One drive point on the centre line has to push both calf rails of a knee exerciser equally. This part makes that connection.

Work in the plane of the two sockets, with zero where their axes meet the rails. The sockets are parallel, 270 mm apart, with 22.2 mm bores that run from 41 to 72 mm and are bonded. An M4 screw from the inner side secures each at 60 mm. At the centre, a 70 mm long aluminium block with a shallow round saddle for a 22 mm round joins permanently; the saddle's axis lies across, at 232 mm.

The drive puts up to 812 N on the block along the sockets' direction, reversing each cycle, about 200 N square to the plane, and a 27 N m twist about the saddle's axis. The part is in view beside the patient's leg and is wiped daily. Build rate is 600 a year.

Sockets and saddle all take a 22 mm round, so one bent tube does the job without corner joints. I choose 6061 with a 3 mm wall, bent in the soft T4 state. It is aged to T6 after the block is welded on, which regains part of the strength at the weld.

Taking the crossbar as simply supported, the moment at the block's edge is 406 N x 100 mm = 41 N m. The tube's section modulus is 753 mm³, so the stress is 54 MPa. The twist, 13.5 N m a side, adds 9 MPa of shear.

The load reverses, so at the full 812 N a weld round the block's end swings through 2 x 54 = 108 MPa. Fillet welds on aluminium bear only about 20 to 35 MPa of swing for two million cycles, and ageing does not raise that, so such a weld could crack early in use. The block must be welded along its two long edges only, with its ends left free. Along the sockets' direction those edges lie 5 mm from the tube's axis, where the swing is 108 x 5 / 11 = 49 MPa. Square to the plane they lie 9.8 mm from it, so the 200 N adds 100 N x 100 mm / 753 mm³ x 9.8 / 11 = 12 MPa, or 24 MPa of swing if it reverses too. That makes up to 73 MPa in all, which is still too much for full load at every cycle, so a welded yoke has to pass a reversing load test over the machine's life before the build starts.

The bends have a 60 mm centre-line radius, 2.7 times the diameter. They leave 150 mm of straight crossbar, ample for the 70 mm block. The legs are also straight well beyond the sockets, so both slide in together. A 4.2 mm hole in each leg's inner wall takes the securing screw.

CAD program (CadQuery, mm):

```python
"""Yoke. Flat in its own plane; the origin lies where its legs' lines meet the rails."""

import cadquery as cq

RAIL_X = 135
YOKE_DEPTH = 232
YOKE_D = 22
YOKE_WALL = 3
YOKE_R = 60
YOKE_START = 41
YOKE_SCREW = 60
BORE_D = 4.2
BORE_DEPTH = 4

path = (
    cq.Workplane("XY")
    .moveTo(-RAIL_X, -YOKE_START)
    .lineTo(-RAIL_X, -YOKE_DEPTH + YOKE_R)
    .tangentArcPoint((-RAIL_X + YOKE_R, -YOKE_DEPTH), relative=False)
    .lineTo(RAIL_X - YOKE_R, -YOKE_DEPTH)
    .tangentArcPoint((RAIL_X, -YOKE_DEPTH + YOKE_R), relative=False)
    .lineTo(RAIL_X, -YOKE_START)
)

yoke = (
    cq.Workplane("XZ", origin=(-RAIL_X, -YOKE_START, 0))
    .circle(YOKE_D / 2)
    .circle(YOKE_D / 2 - YOKE_WALL)
    .sweep(path)
)

# One cylinder across the gap drills the inner wall of both legs
bores = (
    cq.Workplane("YZ", origin=(0, -YOKE_SCREW, 0))
    .circle(BORE_D / 2)
    .extrude(RAIL_X - YOKE_D / 2 + BORE_DEPTH, both=True)
)

result = yoke.cut(bores)
```
